Please design the crosspiece by which a person steers and hauls a rover. It sits like a T on a round aluminium stem, 15.9 mm in diameter, whose end has an M6 thread 18 deep.

A bought thumb joystick hangs under it, 36 mm to the right of the stem. The joystick's saddle fits a round bar of 25.4 and is drawn up by one M4 screw from above; its thread starts at the bar's underside and is 14 deep.

Hands pull with up to 200 N, at worst all of it at one end and across the stem. The crosspiece must not turn on its stem then. No screw head may stand out where a palm lies. Rain, sweat and sun are normal. One per rover, 40 rovers a year.

The joystick's saddle settles the diameter, 25.4 mm, so 6061 bar of that size is used as it comes. A length of 200 leaves 92 mm between the stem and each end, room for a palm on the left; on the right the joystick takes part of it. The ends are turned with 2 mm chamfers.

200 N at one end makes 20 N·m. The bar itself sees less than 20 MPa, but the same moment tries to twist it on the stem, and a single M6 screw would slip. The stem therefore enters a 16 mm socket, up to 9.7 deep, and is glued there with epoxy. Over about 415 mm² of glue the shear is about 6 MPa.

Both screw seats are sunk from the top, 11 and 8 mm wide, to a floor 6 mm above the axis. The heads then end practically flush or lower. Between seat and socket 9 mm of solid metal remains for the M6 screw to clamp. Black anodising stands up to sweat.

The part in FreeCAD (millimetres):

```python
"""Handle grip."""

import FreeCAD as App
import Part
from FreeCAD import Vector

CLEAR = {3: 3.4, 4: 4.5, 5: 5.5, 6: 6.6, 8: 9}
NOSE_CHAMFER = 2
STEM_SPAN = (378, 560)
GRIP_D, GRIP_L, GRIP_AT, THUMB_Y = 25.4, 200, 563, 36


def pierce(shape, x, spots, d, depth=10):
    """Holes at the spots (y, z) of the plane at x, reaching depth to both sides of it."""
    holes = [Part.makeCylinder(d / 2, 2 * depth, Vector(x - depth, y, z), Vector(1, 0, 0)) for y, z in spots]
    return shape.cut(holes) if holes else shape


GRIP_SEAT, GRIP_SPOT = GRIP_AT - STEM_SPAN[1], 6  # from the grip's axis to the stem's end, and to the screw heads
GRIP_SCREWS, GRIP_SOCKET = ((0, 6, 11), (THUMB_Y, 4, 8)), 16  # place, thread, counterbore


def make_handle_grip():
    # lies along z; the stem comes from -x
    grip = Part.makeCylinder(GRIP_D / 2, GRIP_L, Vector(0, 0, -GRIP_L / 2))
    grip = grip.makeChamfer(NOSE_CHAMFER, [e for e in grip.Edges if isinstance(e.Curve, Part.Circle)])
    for s, screw, head in GRIP_SCREWS:
        grip = pierce(grip, 0, [(0, s)], CLEAR[screw], GRIP_D)
        grip = pierce(grip, GRIP_SPOT + 10, [(0, s)], head)
    grip = pierce(grip, -GRIP_SEAT - 10, [(0, 0)], GRIP_SOCKET)
    return grip.removeSplitter()


result = make_handle_grip()
Part.show(result)
```
